A stereo camera looks down at the floor from under the front edge of a robot's top. We need the bracket that holds it.

Datum: the top face of an aluminium deck, on the robot's centre plane; x forward from the robot's middle. The deck ends at x 161 and has M4 nuts at x 143, 20 mm to each side. The camera's back must be centred at x 181.1, 16.8 mm above the deck, and face 40 degrees below level. The camera is 80 mm wide, 15 mm high and weighs 35 g. Two M3 threads in its back stand 22.5 mm to each side of its middle. Its lenses look forward through windows in a cover, so nothing may stand in front of it.

The robot rolls over sills, and the view must not shift. 2,000 a year.

A foot and a leaning tab are all this needs, so it is one strip of 2 mm aluminium 5052-H32, laser-cut, bent once and anodised. At 2,000 a year a press tool wouldn't pay.

The foot lies on the deck from x 135 and runs 4 mm past its edge before it bends. The tab can then lean out over free space. It rises at 50 degrees to the deck, which turns its face 40 degrees below level.

The camera's holes lie 21.5 mm up the tab, and the tab goes on 5 mm beyond them. A width of 60 mm leaves 7.5 mm from each M3 hole's centre to the side, and 10 mm at the foot's screws. Such a short, wide tab is stiff for a 35 g camera.

The M3 screws come from behind the tab, so nothing stands in the view. Clearance holes of 3.4 and 4.5 mm allow a small correction of the aim sideways.

CAD program (CadQuery, mm):

```python
"""Camera bracket. Heights count from the floor: the deck's top face, the datum, lies at z = 972."""

import math
import cadquery as cq

SIDES = (1, -1)  # left, right
CLEAR = {3: 3.4, 4: 4.5, 5: 5.5, 6: 6.6, 8: 9}  # clearance hole for each metric screw
DECK_Z = (476, 724, 972)
DECK_T = 2
TOP_CAMERA = (166.5, 21.5, 40)  # root of its bracket's tab, distance up the tab, degrees below level
TOP_CAMERA_PITCH = 45
CAMERA_SCREWS = [(143, s * 20) for s in SIDES]


def polar(r, angle):
    return cq.Vector(r * math.cos(math.radians(angle)), r * math.sin(math.radians(angle)))


def tab_plane(sight, z):
    """The face of a bracket's leaning tab that a sensor sits on; Z is the way it looks."""
    root, rise, tilt = sight
    up, look = polar(1, 90 - tilt), polar(1, -tilt)
    centre = cq.Vector(root, z + DECK_T / 2) + up * rise + look * (DECK_T / 2)
    return cq.Plane((centre.x, 0, centre.y), (0, 1, 0), (look.x, 0, look.y))


sight = TOP_CAMERA
foot = DECK_Z[2]
screws = CAMERA_SCREWS
pitch = TOP_CAMERA_PITCH

(root, rise, tilt), z, (screw_x, screw_y) = sight, foot + DECK_T / 2, screws[0]
tip = cq.Vector(root, z) + polar(rise + 5, 90 - tilt)
half = polar(DECK_T / 2, -tilt)  # from the tab's middle line to its front face
mitre = DECK_T / 2 * math.tan(math.radians((90 - tilt) / 2))
inner = (root - mitre, foot + DECK_T)
outer = (root + mitre, foot)

bracket = (
    cq.Workplane("XZ")
    .polyline(
        [
            (screw_x - 8, foot),
            outer,
            (tip.x + half.x, tip.y + half.y),
            (tip.x - half.x, tip.y - half.y),
            inner,
            (screw_x - 8, foot + DECK_T),
        ]
    )
    .close()
    .extrude(screw_y + 10, both=True)
)

# the inside radius of the bend is one thickness
for (x, height), radius in ((inner, DECK_T), (outer, 2 * DECK_T)):
    bracket = (
        bracket.edges("|Y")
        .edges(cq.selectors.NearestToPointSelector((x, 0, height)))
        .fillet(radius)
    )

result = (
    bracket.copyWorkplane(cq.Workplane(tab_plane(sight, foot)))
    .rarray(pitch, 1, 2, 1)
    .hole(CLEAR[3], DECK_T)
    .copyWorkplane(cq.Workplane("XY", origin=(0, 0, foot + DECK_T)))
    .pushPoints(screws)
    .hole(CLEAR[4], DECK_T)
)
```
